Between a robot's turning drive and the head with its two arms we need a hollow column, 107 mm high. It carries about 250 N, 60 N m of tilt and 84 N m of twist.

Heights count from its foot, angles about its axis. The floor below centres it with a disc 143.8 mm in diameter and 3 high. M3 screws come up at radius 76, at 10° and every 60°; 4 mm dowels at 100° and 280°. The plate above has M5 screws at radius 76, 143° and 323°, and at radius 76.3, 38.4° and 218.4°; dowels at radius 76, 160° and 340°.

Motors inside need radius 65. Hands must reach their plugs from 62° and 242°, at heights 37 and 85. Outside, a fixed ring leaves radius 85. 200 a year.

The centring disc sets the bore at 144 mm, and the screw circle at radius 76 wants to lie mid-wall. An 8 mm wall does that and gives 160 mm outside, 5 mm clear of the fixed ring. I turn it from 6061-T6 tube, then drill the ends and mill the openings.

The wall can't be much thinner: beside the M5 threads only 1.2 mm remains at the least.

Two hatches, 50 × 76 mm with 12 mm corners, run from height 19 to 95 and so uncover both plugs of each motor. Twelve 24 mm windows take out about 0.1 kg more. Strength allows it. The full ring has a section modulus of 138,000 mm³; well over a quarter is left at the openings, and 60 N m then gives under 2 MPa.

The model, in build123d:

```python
"""Turret barrel. Its foot lies on z = 0. Its hatches look along y, so the whole piece stands 28° further anticlockwise, seen from above, than the brief's angles."""

import math
from build123d import *

PITCH = {2: 0.4, 2.5: 0.45, 3: 0.5, 4: 0.7, 5: 0.8, 6: 1}  # ISO 261 coarse threads
DOWEL = 4
DOWEL_L = 16
TIGHT = -0.02
BIG = dict(od=115, flange=9, pcd=102, m=4, body=90, depth=27.5, out_z=21, length=55.5, bore=29, shaft=35, out_d=76, out_pcd=57, in_d=42, in_pcd=35.5)


def polar(r, angle, centre=(0, 0)):
    return centre[0] + r * math.cos(math.radians(angle)), centre[1] + r * math.sin(math.radians(angle))


def ring(r, count, start=0, centre=(0, 0)):
    return [polar(r, start + 360 * k / count, centre) for k in range(count)]


def turn(points, angle):
    return [polar(math.hypot(x, y), math.degrees(math.atan2(y, x)) + angle) for x, y in points]


def opposite(points):
    return [*points, *turn(points, 180)]


def both(size, middle=0):
    return middle - size, middle + size


def above(points, z):
    """Places on a face that looks up."""
    return [Location((x, y, z)) for x, y in points]


def below(points, z):
    """Places on a face that looks down."""
    return [Location((x, y, z), (180, 0, 0)) for x, y in points]


def radial(r, angles, heights):
    """Places on a cylinder about z."""
    return [Plane((*polar(r, a), z), z_dir=(*polar(1, a), 0)).location for a in angles for z in heights]


TOP_Z, TOP_T = 294, 20
THETA_Z = TOP_Z + TOP_T
FLOOR_Z = THETA_Z + BIG["out_z"]
FLOOR_STEP = 8
BARREL_R = 80
BARREL_WALL = 8
BARREL_SCREWS, BARREL_DOWELS, FLOOR_DOWELS = ring(76, 6, 10), ring(76, 2, 160), ring(76, 2, 100)
HATCH_ANGLE, HATCH_W, HATCH_Z = 62, 50, (362, 438)  # a hand's opening in the barrel before each arm motor's plugs
DRIVE_SCREWS = ring(76, 2, 143)
DRIVE_Z = 450
STAY_ANGLE = 49
STAY_U = 75
STAY_THROUGH = -14
THROUGH_SCREWS = opposite(turn([(STAY_U, STAY_THROUGH)], STAY_ANGLE))
DOWN = (Align.CENTER, Align.CENTER, Align.MAX)


def outline(corners):
    """A sketch through corners (x, y), or (x, y, radius) where they are rounded."""
    bends = []
    for before, (x, y, *radius), after in zip([corners[-1], *corners], corners, [*corners[1:], corners[0]]):
        corner, r = Vector(x, y), sum(radius)
        back, on = [(Vector(*p[:2]) - corner).normalized() for p in (before, after)]
        half = math.radians(back.get_angle(on)) / 2
        middle = corner + (back + on).normalized() * r * (1 / math.sin(half) - 1) if r else corner
        bends.append((corner + back * r / math.tan(half), middle, corner + on * r / math.tan(half)))
    with BuildSketch() as sketch:
        with BuildLine():
            for (start, middle, end), following in zip(bends, bends[1:] + bends[:1]):
                if (end - start).length > 1e-6:
                    ThreePointArc(start, middle, end)
                if (following[0] - end).length > 1e-6:
                    Line(end, following[0])
        make_face()
    return sketch.sketch


def rectangle(xs, ys, r=0):
    return [(xs[0], ys[0], r), (xs[1], ys[0], r), (xs[1], ys[1], r), (xs[0], ys[1], r)]


def bevelled(section):
    """A half section (r, z), with its corners (r, z, chamfer) cut off."""
    points = []
    for before, (r, z, *cut), after in zip([section[-1], *section], section, [*section[1:], section[0]]):
        points += [tuple(Vector(r, z) + (Vector(*p[:2]) - Vector(r, z)).normalized() * cut[0])[:2] for p in (before, after)] if cut else [(r, z)]
    return points


def turned(section, mode=Mode.ADD):
    revolve(Plane.XZ * outline(bevelled(section)), Axis.Z, mode=mode)


def drilled(places, d, depth):
    with Locations(*places):
        Cylinder(d / 2, depth, align=DOWN, mode=Mode.SUBTRACT)


def tapped(places, m, depth):
    """A blind thread; the tap drill runs on under it."""
    drilled(places, m, depth)
    drilled(places, m - PITCH[m], depth + 2 * PITCH[m])


BARREL_IN = BARREL_R - BARREL_WALL
BARREL_H = DRIVE_Z - FLOOR_Z - FLOOR_STEP
BARREL = [(BARREL_IN, 0, 0.5), (BARREL_R, 0, 0.5), (BARREL_R, BARREL_H, 0.5), (BARREL_IN, BARREL_H, 0.5)]
BARREL_WINDOWS, BARREL_WINDOW_D = radial(BARREL_R, [a for a in range(0, 360, 45) if a % 180 != 90], (34, 73)), 24
BARREL_TURN, HATCH = HATCH_ANGLE - 90, rectangle(both(HATCH_W / 2), [z - FLOOR_Z - FLOOR_STEP for z in HATCH_Z], 12)

with BuildPart() as barrel:
    turned(BARREL)
    extrude(Plane.XZ * outline(HATCH), BARREL_R + 1, both=True, mode=Mode.SUBTRACT)
    drilled(BARREL_WINDOWS, BARREL_WINDOW_D, BARREL_WALL + 3)
    tapped(below(turn(BARREL_SCREWS, -BARREL_TURN), 0), 3, 10.5)
    tapped(above(turn(DRIVE_SCREWS + THROUGH_SCREWS, -BARREL_TURN), BARREL_H), 5, 18)
    drilled(above(turn(BARREL_DOWELS, -BARREL_TURN), BARREL_H) + below(turn(FLOOR_DOWELS, -BARREL_TURN), 0), DOWEL + TIGHT, DOWEL_L / 2)

result = barrel.part
```
